- Holds the tops of a small robot's side plates apart and gives its head a place to stand.
- Coordinates in mm from the crankshaft axis and middle plane: x across, y aft, z up.
- Side plates: inner faces at x ±10, from y −6 to 6, top at z 33.
- Head: its neck, 9 wide, stands on this piece at z 27, from y −8 to 2.5.
- Arm screws: heads of 4 diameter at y 0, z 29.5, reaching in to x ±8.4.
- Below, a crosspiece with rounded corners reaches z 16.2 at x ±9.
- Two 1 mm leads pass from front to back between z 22 and 25.
- Pupils lift the robot by its head: 0.6 N.
- 300 a year, indoor use.

The leads need a free passage from front to back, so this is an open U and not a block or a closed box. A strip of 1 mm PVC is die cut and bent hot at two corners. It has no holes.

Outside it is 20 mm across, to fit between the plates. With its top at z 27 it stays 0.5 mm under the arm screws' heads, and its underside at z 26 leaves 1 mm over the leads.

The legs are 10.75 mm high and end at z 16.25, where they rest on the corners of the crosspiece. That sets the height while the glue dries, without a gauge.

At 10 mm wide, each leg has nearly 90 mm² of flat face to glue to its plate. The 0.6 N lift is nothing for that area; the width serves more to keep the plates square to each other.

The model, in CadQuery:

```python
"""Yoke. The origin is the middle of its top face, which lies at y -1, z 27 from the crankshaft axis."""

import cadquery as cq

T = 1  # rigid PVC
BEND = 1  # inside radius of a hot bend
SIDE_X = 10
YOKE_W = 10
YOKE_LEG = 10.75

inside = (
    cq.Workplane("XY", origin=(0, 0, -YOKE_LEG))
    .box(2 * (SIDE_X - T), YOKE_W, YOKE_LEG - T, centered=(True, True, False))
    .edges("|Y and >Z")
    .fillet(BEND)
)

result = (
    cq.Workplane("XY", origin=(0, 0, -YOKE_LEG))
    .box(2 * SIDE_X, YOKE_W, YOKE_LEG, centered=(True, True, False))
    .edges("|Y and >Z")
    .fillet(BEND + T)
    .cut(inside)
)
```
